Job: join one landing leg to the underside of a hexacopter's hub, so that a damaged gear can be changed in the field.

Datum: the hub plate's underside below an arm root's middle; x outward, z up.
- The plate is 2 mm thick and 44 mm wide here, and ends at x = 21 mm. The arm passes 10.9 mm above the datum there.
- M3 fixing points lie at x = ±15, y = ±15.5 mm. The inner pair takes screws from below. A ground rail bars a driver from the outer pair, where screws come down from the deck and reach 6 mm below the datum.
- Two screw heads, 5.7 mm wide and 1.65 mm high, hang at x = ±15, y = 0.
- The leg, 10 mm thick and 20 mm wide, is centred at x = 16 mm and welded on.
- Loads at z = -216 mm: 150 N inward, or 300 N upward at y = 125 mm.
- 1,000 a year, outdoors.

The sideways load brings 150 × 216 = 32,400 N mm. Prying about the stem's inner end, 35 mm from the outer screws, that pulls each of the two with 463 N. At the leg's inner face the 7 mm stem sees about 80 MPa. I allow 110 MPa for 6061 softened by welding.

The bracket is milled from flat bar as a T lying on its side, 45 mm long and 44 mm wide. Its 4 mm flange drops 6.5 mm below the stem to give the leg a second face to weld to. It also rises 6.5 mm past the plate's edge with 0.3 mm of play, which squares the gear.

The inner holes are 3.4 mm for bolts from below. The outer pair is tapped M3, after welding, for the screws from the deck. Two pockets, 6.2 mm wide and 2.2 mm deep, drop over the hanging screw heads and locate the gear while its screws are started. Powder coat protects it, but must be masked where the screws clamp.

The model, in CadQuery:

```python
"""Gear bracket. A T about the middle of the root above: its stem lies under the lower plate and its flange beside the hub."""

import cadquery as cq

HUB_R = 125
LOBE_W = 44
M3_CLEAR = 3.4
BOLT_ROW_PITCH = 30
BOLT_PITCH = 15.5
SADDLE_L = 42
TRACK = 240
LEG_T = 10  # at both ends, as far as welding softens the metal
BRACKET_T = 7
BRACKET_L = 45
FLANGE_H = 20
FLANGE_T = 4
FLANGE_PLAY = 0.3  # its upper lip squares the gear to the plate's edge
SCREW_POCKET = (6.2, 2.2)  # diameter, depth; pilots on an arm screw's head
M3 = 3
ROOT_R = HUB_R - SADDLE_L / 2
FLANGE_X = (TRACK + LEG_T) / 2 - ROOT_R
BOLT_SPOTS = [(x * BOLT_ROW_PITCH / 2, y * BOLT_PITCH) for x in (-1, 1) for y in (-1, 0, 1)]
ARM_SCREW_SPOTS = [spot for spot in BOLT_SPOTS if spot[1] == 0]
STANDOFF_SPOTS = [spot for spot in BOLT_SPOTS if spot[1] != 0]
INNER_ROW = [spot for spot in BOLT_SPOTS if spot[0] < 0]
GEAR_BOLT_SPOTS = [spot for spot in STANDOFF_SPOTS if spot in INNER_ROW]
GEAR_SCREW_SPOTS = [spot for spot in STANDOFF_SPOTS if spot not in INNER_ROW]

outer = FLANGE_X + FLANGE_T
inner, lip = outer - BRACKET_L, FLANGE_X + FLANGE_PLAY
top = (FLANGE_H - BRACKET_T) / 2
bottom = top - FLANGE_H
bracket = (
    cq.Workplane("XZ")
    .polyline([(inner, 0), (inner, -BRACKET_T), (FLANGE_X, -BRACKET_T), (FLANGE_X, bottom), (outer, bottom), (outer, top), (lip, top), (lip, 0)])
    .close()
    .extrude(LOBE_W / 2, both=True)
)
bracket = bracket.copyWorkplane(cq.Workplane("XY")).pushPoints(GEAR_BOLT_SPOTS).hole(M3_CLEAR)
# The skid bars a driver from below, so the outer pair is tapped M3 for screws from the deck
bracket = bracket.copyWorkplane(cq.Workplane("XY")).pushPoints(GEAR_SCREW_SPOTS).hole(M3)
bracket = (
    bracket.copyWorkplane(cq.Workplane("XY"))
    .pushPoints(ARM_SCREW_SPOTS)
    .circle(SCREW_POCKET[0] / 2)
    .cutBlind(-SCREW_POCKET[1])
)

result = bracket
```
